Under the middle of a simulator's motion base, oil hoses and valves lie beneath steel covers that fitters stand on. The covers rest on a frame of 30 mm wide, 50 mm high bearers, and this post holds a bearer up from the base.

Heights are from the hall floor. The post starts on an 80 mm square steel plate whose top is at 128 mm, and ends under the bearer at 436 mm, centred on both. Plate and bearer are steel, and the post stays fixed to both for good. Keep within 70 mm across, as hoses pass close by.

Take 1 kN straight down, a person with all their weight over one post. Oil may drip on it. We need 72 a year.

The post has one dimension that matters, its height: 436 − 128 = 308 mm. Strength hardly counts. On a 30 mm round bar, 1 kN gives 1,000 / 707 = 1.4 N/mm². Even with a free top it would buckle only at π²EI / (4 × 308²) = 217 kN.

I choose 30 mm because it matches the bearer's width, so the bar doesn't stand out beyond it. It also leaves room inside the 70 mm limit. A tube would be lighter, but the saving is small on so short a piece, and solid bar has no inside to rust.

The material is S355, which welds readily to the plate and the bearer. The saw makes the whole part: two square cuts, with no holes or machining. It is painted after welding, which protects the joints as well.

The model, in build123d:

```python
"""Centre post. z = 0 is its underside, 128 mm above the hall floor."""

import math
from collections import namedtuple
from build123d import *

CHEEK_H = 131
GROUND = 0.5
FLOOR_T = 20
BEAM_H = 250
BEAM_OUT = 1640
BEAM_W = 400
BEAM_L = 3900
SITE_GAP = 5
BEAM_IN = BEAM_OUT - SITE_GAP - BEAM_W
BEAM_TOP = FLOOR_T + BEAM_H
FOOT_REACH = 220
TOE_REACH = 440
FOOT_RISE = 270
COVER_Z, COVER_T, COVER_OUT, COVER_R = 490, 4, 1310, 1680
BEARER, SEAM_BEARER_W, SEAM_START, COVER_LIP = (30, 50, 3), 70, 320, 25  # a frame carries every edge of the covers, which are stood on
EDGE_N, CORNER_N, BEARER_Z = COVER_OUT - COVER_LIP, COVER_R - COVER_LIP, COVER_Z - COVER_T - BEARER[1]
CROSS_BEARERS = {"Inner bearer": 400, "Middle bearer": 800}  # the accumulators lift out beside them
SPOKE_Z = 40
STAND_W = 900
STAND_H = 3000  # it gives the loops slack for every pose
TOP_PAD_T = 40 - 2 * GROUND
FOOT_T = 30
FRAME_Z = CHEEK_H + TOP_PAD_T + FOOT_T
SILL, SILL_Y, SILL_X, SILL_CAP = 200, 1750, (-1850, 2150), 10
DECK_Z, DECK_T, JOIST, CHORD_H = 1050, 4, 100, 150
JOIST_Z = DECK_Z - DECK_T - JOIST
CHORD_Z, SILL_TOP = JOIST_Z - CHORD_H, FRAME_Z + SILL
BAY = 750
STATIONS = [-3250 + BAY * k for k in range(9)]  # joists and posts
CROSS_BEAMS = (-1750, -1000, 2000)
BRACE_LEAN = 50
STRUT_RISE = 36
DIAGONAL_SKEW = 25
NOSE_BEARERS = {"Nose bearer": (400, 700), "Short nose bearer": (1050, 520)}  # y and length
SKIN = 4
HALF_W = 3000
NOSE_X = -1065
WALL_X = (-260, 140, 2130, 2480)  # edges of the side wall's panels
CHIN_Z = 277
BELLY_T = 3
KEEL_NOSE = (-2340, -1900)
BAND_TOP = 1720
HOOP_T = 20
CROWN_R = 1490
ROOF_Z = 3300
ROOF_BEAM = (100, 150)
SOLE = (80, 12)
ROOM_X = (-466, 865)
DOOR = (800, 2000)
PURLIN, PURLIN_Y, SEAM_Y = (100, 50), (0, 520, 1000), CROWN_R + SKIN / 2  # the roof is walked on
PURLIN_Z, BACK_X = ROOF_Z - PURLIN[1], WALL_X[3] - SKIN
RUNG_W = 400
STILE = (25, 60)
RAIL_D = 42.4
RAIL_Y = 2480
RAIL_Z = 4385
RAIL_X = (-220, 2000)
BALCONY_X = 2960
CAGE_X = BALCONY_X + 63
CAGE_POST = 40
CAGE_BAR = 30
CAGE_Y = [y + (RAIL_D + CAGE_BAR) / 2 for y in (PURLIN_Y[1], SEAM_Y)]
RACK_RAIL = (60, 15)
UP = (Align.CENTER, Align.CENTER, Align.MIN)


def sin(angle):
    return math.sin(math.radians(angle))


def cos(angle):
    return math.cos(math.radians(angle))


def tan(angle):
    return math.tan(math.radians(angle))


def leg_of(radius, other):
    return math.sqrt(radius**2 - other**2)


def in_corner(n, u, hand=1):
    """A point of a side, as its corner sees it."""
    return n * cos(60) + u * sin(60), hand * (n * sin(60) - u * cos(60))


def joist_half(x):
    return round(leg_of(HALF_W - 40, max(NOSE_X - x + JOIST / 2, 0)) - 150 * (x > WALL_X[3]), -1)


RAILS = {"Balcony rail": 1960, "Corner rail": 510}  # hoops of tube, between their legs
Member = namedtuple("Member", "w h wall length start end", defaults=(0, 0))
FOOT_LEAN, TOE_LEAN = (math.degrees(math.atan2(reach, FOOT_RISE)) for reach in (FOOT_REACH, TOE_REACH))
EDGE_U = (CORNER_N - EDGE_N * cos(60)) / sin(60)
MEMBERS = {
    "Base beam": Member(BEAM_W, BEAM_H, 8, BEAM_L),
    "Beam lug": Member(60, 40, 0, BEAM_W - 40),
    "Foot flange": Member(15, 140, 0, math.hypot(FOOT_REACH, FOOT_RISE), -FOOT_LEAN, 90 - FOOT_LEAN),
    "Toe flange": Member(15, 160, 0, math.hypot(TOE_REACH, FOOT_RISE), -TOE_LEAN, 90 - TOE_LEAN),
    "Spoke": Member(200, 80, 8, BEAM_IN - 80),
    "Edge bearer": Member(*BEARER, 2 * EDGE_U, -30, 30),
    "Corner bearer": Member(*BEARER, 2 * in_corner(EDGE_N, EDGE_U)[1], -30, 30),
    "Seam bearer": Member(SEAM_BEARER_W, *BEARER[1:], CORNER_N - BEARER[0] / 2 - SEAM_START),
    **{name: Member(*BEARER, 2 * n * tan(60) - SEAM_BEARER_W / cos(60), -60, 60) for name, n in CROSS_BEARERS.items()},
    "Shield stay": Member(35, 15, 0, 350),
    "Stand post": Member(120, 120, 5, STAND_H),
    "Stand rung": Member(50, 50, 4, STAND_W - 120),
    "Sill": Member(SILL, SILL, 8, SILL_X[1] - SILL_X[0]),
    "Cross beam": Member(SILL, SILL, 8, 2 * SILL_Y - SILL),
    "Diagonal": Member(SILL, SILL, 8, (CROSS_BEAMS[2] - CROSS_BEAMS[1] - SILL) / cos(DIAGONAL_SKEW), DIAGONAL_SKEW, DIAGONAL_SKEW),
    "Nose beam": Member(JOIST, SILL_TOP - CHIN_Z - BELLY_T, 8, SILL_X[0] - SILL_CAP - STATIONS[0] + 60),
    "Chord": Member(JOIST, CHORD_H, 8, STATIONS[-1] - STATIONS[0]),
    "Frame post": Member(80, 80, 6, CHORD_Z - SILL_TOP),
    "Brace": Member(80, 80, 5, (CHORD_Z - SILL_TOP) / cos(BRACE_LEAN), BRACE_LEAN, BRACE_LEAN),
    "Outrigger": Member(80, 80, 5, (JOIST_Z - FRAME_Z - SILL / 2) / sin(STRUT_RISE), STRUT_RISE, STRUT_RISE - 90),
    **{name: Member(JOIST, JOIST, 5, 2 * joist_half(STATIONS[k])) for name, k in (("Nose joist", 0), ("Chin joist", 1), ("Front joist", 2), ("Joist", 3), ("Tail joist", 8))},
    "Keel rail": Member(60, 40, 4, CROSS_BEAMS[2] - CROSS_BEAMS[0] + 160),
    "Band post": Member(60, 60, 4, BAND_TOP - DECK_Z - 2 * HOOP_T),
    "Wall sole": Member(*SOLE, 0, WALL_X[3] - WALL_X[0] - 2 * SKIN),
    "Room sole": Member(*SOLE, 0, ROOM_X[1] - WALL_X[0] - 60),
    "Roof beam": Member(*ROOF_BEAM, 5, 2 * (RAIL_Y + 50)),
    "Gantry beam": Member(*ROOF_BEAM, 5, 2 * CROWN_R),
    "Sleeper": Member(JOIST, JOIST, 8, 1800),
    "Cross brace": Member(80, 80, 5, (JOIST_Z - SILL_TOP) / cos(BRACE_LEAN), BRACE_LEAN, BRACE_LEAN),
    "Balcony bearer": Member(JOIST, JOIST, 5, BALCONY_X + 40 - STATIONS[-1] - JOIST / 2),
    "Rack rail": Member(*RACK_RAIL, 0, WALL_X[3] - WALL_X[0] - 20),
    "Room post": Member(60, 60, 4, ROOF_Z - DECK_Z - SOLE[1]),
    **{name: Member(60, JOIST, 4, length) for name, (_, length) in NOSE_BEARERS.items()},
    "Chin bearer": Member(50, 50, 4, 2 * SILL_Y - JOIST),
    "Belly bearer": Member(70, 50, 4, CROSS_BEAMS[2] - CROSS_BEAMS[1] - SILL),
    "Keel nose": Member(60, 40, 4, KEEL_NOSE[1] - KEEL_NOSE[0]),
    **{name: Member(*PURLIN, 3, BACK_X - x) for name, x in (("Inner purlin", ROOM_X[0] + SKIN), ("Seam purlin", ROOM_X[1]), ("Outer purlin", WALL_X[0] + SKIN))},
    "Hood beam": Member(*PURLIN[::-1], 3, 2 * CROWN_R),
    "Back sole": Member(*SOLE, 0, 2 * SEAM_Y + 100),
    "Back post": Member(60, 60, 4, PURLIN_Z - DECK_Z - SOLE[1]),
    "Door lintel": Member(60, 60, 4, 2 * PURLIN_Y[1] - 60),
    "Door rib": Member(40, 30, 3, DOOR[1] - 200),
    "Ladder foot": Member(*SOLE, 0, RUNG_W + 2 * STILE[0]),
    "Ladder stile": Member(*STILE, 3, RAIL_Z - DECK_Z - SOLE[1]),
    "Ladder rung": Member(30, 30, 3, RUNG_W),
    "Ladder stay": Member(30, 30, 3, (RUNG_W + STILE[0]) / cos(45), 45, 45),
    "Cage sole": Member(*SOLE, 0, CAGE_Y[1] - CAGE_Y[0] + SOLE[0]),
    "Cage post": Member(CAGE_POST, CAGE_POST, 3, RAIL_Z - DECK_Z - SOLE[1]),
    "Cage rail": Member(CAGE_BAR, CAGE_BAR, 3, CAGE_Y[1] - CAGE_Y[0] - CAGE_POST),
    "Cage tie": Member(CAGE_BAR, CAGE_BAR, 3, CAGE_X - CAGE_POST / 2 - WALL_X[3]),
    "Landing rail": Member(CAGE_BAR, CAGE_BAR, 3, CAGE_X - CAGE_POST / 2 - RAIL_X[1] + 15),
    "Left knee rail": Member(25, 50, 3, RAIL_Y + PURLIN_Y[2]),
    "Right knee rail": Member(25, 50, 3, RAIL_Y - SEAM_Y),
    **{name.replace("rail", "board"): Member(20, 100, 2, length) for name, length in RAILS.items()},
}
POST_D = 30
POST_FOOT = (80, 8)
POSTS = {piece: BEARER_Z - POST_FOOT[1] - z for piece, z in (("Cover post", BEAM_TOP), ("Centre post", SPOKE_Z + MEMBERS["Spoke"].h))}
piece = "Centre post"

with BuildPart() as part:
    Cylinder(POST_D / 2, POSTS[piece], align=UP)

result = part.part
```
